A 4.5 kg battery pack stands in a tray in a mobile robot, under a steel strap. Something must fill the space between them so that the pack neither rattles nor gets scratched.

- The pack's top is 170 × 110 mm, its edges rounded by 4 mm.
- The strap is 50 mm wide and runs along the 170 mm length, centred. Its flat underside is 2.1 mm above the pack.
- The strap bends down 85 mm either side of the middle, with an inside radius of 1.5 mm.
- The part stays on the strap when the battery is changed.
- Braking on a ramp pushes the pack sideways with about 13 N; the tray and strap take that force.
- Indoors, 10 to 35 °C. 100 a year.

The gap is 2.1 mm, but the pack and a bent strap both vary, so a hard shim would be either loose or too tight. A 3 mm foam sheet is squeezed by 0.9 mm, or 30%, and keeps pressing if the gap opens a little.

The pad is 150 mm long. That ends it nearly 9 mm short of each bend in the strap, so it lies flat and stays off the pack's rounded edges. At 46 mm wide it keeps 2 mm inside each edge of the strap, which hides it and leaves room for error when it is glued on. The corners are rounded by 4 mm so that they don't start to peel.

It is laser cut from sheet. A hundred a year don't pay for a cutting die.

The part in FreeCAD (millimetres):

```python
"""Battery pad."""

import FreeCAD as App
import Part
from FreeCAD import Vector

BATTERY = (170, 110, 150)
STRAP_W = 50
FOAM = 3


def plate(size, t, radius=4):
    x, y = size[0] / 2, size[1] / 2
    box = Part.makeBox(size[0], size[1], t, Vector(-x, -y, 0))
    corners = [e for e in box.Edges if e.BoundBox.ZLength > t / 2]
    return box.makeFillet(radius, corners)


pad = plate((BATTERY[0] - 20, STRAP_W - 4), FOAM)

result = pad
Part.show(result)
```
